A furnace's plastic cap has an opening round its gas outlet, which needs a neat dished lining. Heights count from the furnace's underside. The cap's crown follows an arc through 205 mm at y = −80, 221 mm at y = 0 and 232 mm at y = 142. Its pocket, 1.6 mm deep, is a 60.6 mm circle with a tongue 48.6 mm wide that runs back to y = 82.3. A 57.6 mm hole goes through the circle.

On the axis rises a warm 12 mm metal stem, from a body whose top is at 194 mm. An 18 mm aluminium knob, 18 mm high, is pushed over the stem and must rest on the lining. Fingers must be able to grip the knob and pull it off. 60 a year are wanted.

The top face follows a curved crown and drops into a round well, a shape that would need a tool if moulded. At 60 a year I sinter it in PA12 and paint it.

A skin 1.5 mm thick fills the pocket, with 0.3 mm of play round its edge, and is glued down. The well is 54 mm wide, which leaves 18 mm for fingers all round the knob. Its floor lies at 203 mm, so the knob's top comes level with the crown on the axis. A 12 mm radius joins floor and wall and makes the well easy to wipe.

The floor is also 1.5 mm thick and stays 7.5 mm above the metal body. The stem passes through a 14 mm hole without touching the nylon. That 1 mm gap keeps the stem itself off the plastic and takes up small errors between cap and furnace. Some heat still reaches the floor through the aluminium knob, which rests on it.

The part in build123d (millimetres):

```python
"""Cap insert. A dished well; the gas outlet's stem comes through its floor."""

from build123d import *

FURNACE_D = 156
CROWN = [(-80, 205), (0, 221), (142, 232)]  # y and z of the cap's top
INSERT_D = 60
INSERT_W = 48
INSERT_L = 82
INSERT_BLEND = 10
WELL_D = 54
WELL_Z = 203
WELL_R = 12
OUTLET_STEM = 12
UP = (Align.CENTER, Align.CENTER, Align.MIN)
CUT = Mode.SUBTRACT


def disc(d, z0, z1, *places, mode=Mode.ADD):
    with Locations(*(places or [(0, 0)])), Locations((0, 0, z0)):
        Cylinder(d / 2, z1 - z0, align=UP, mode=mode)


def outline(plane, points):
    """A polygon; a point's third number rounds that corner."""
    with BuildSketch(plane) as sketch:
        Polygon(*[p[:2] for p in points], align=None)
        for p in points:
            if len(p) > 2:
                fillet(sketch.vertices().sort_by_distance((*p[:2], 0))[0], p[2])
    return sketch.sketch


def prism(plane, points, start, end, mode=Mode.ADD):
    return extrude(outline(plane.offset(start), points), end - start, dir=plane.z_dir, mode=mode)


def rectangle(x0, x1, y0, y1, radius):
    return [(x0, y0, radius), (x1, y0, radius), (x1, y1, radius), (x0, y1, radius)]


def under_crown(drop):
    with BuildSketch(Plane.YZ) as section:
        with BuildLine():
            crown = [(y, z - drop) for y, z in CROWN]
            ThreePointArc(*crown)
            Polyline(crown[2], (crown[2][0], 0), (crown[0][0], 0), crown[0])
        make_face()
    return extrude(section.sketch, FURNACE_D, both=True, mode=Mode.PRIVATE)


def insert_plan(grown, low, high):
    with BuildPart(mode=Mode.PRIVATE) as plan:
        disc(INSERT_D + 2 * grown, WELL_Z, 240)
        prism(Plane.XY, rectangle(-INSERT_W / 2 - grown, INSERT_W / 2 + grown, 0, INSERT_L + grown, 3), WELL_Z, 240)
        fillet(plan.edges().filter_by(Axis.Z).filter_by(lambda e: 5 < e.center().Y < INSERT_D / 2), INSERT_BLEND - grown)
        add(under_crown(low), mode=CUT)
        add(under_crown(high), mode=Mode.INTERSECT)
    return plan.part


with BuildPart() as well:
    disc(WELL_D + 3, WELL_Z - 1.5, 240)
    add(under_crown(1), mode=Mode.INTERSECT)
with BuildPart() as insert:
    add(insert_plan(0, 1.5, 0))
    add(well.part)
    revolve(outline(Plane.XZ, [(0, WELL_Z), (WELL_D / 2, WELL_Z, WELL_R), (WELL_D / 2, 240), (0, 240)]), Axis.Z, mode=CUT)
    disc(OUTLET_STEM + 2, WELL_Z - 2, WELL_Z, mode=CUT)

result = insert.part
```
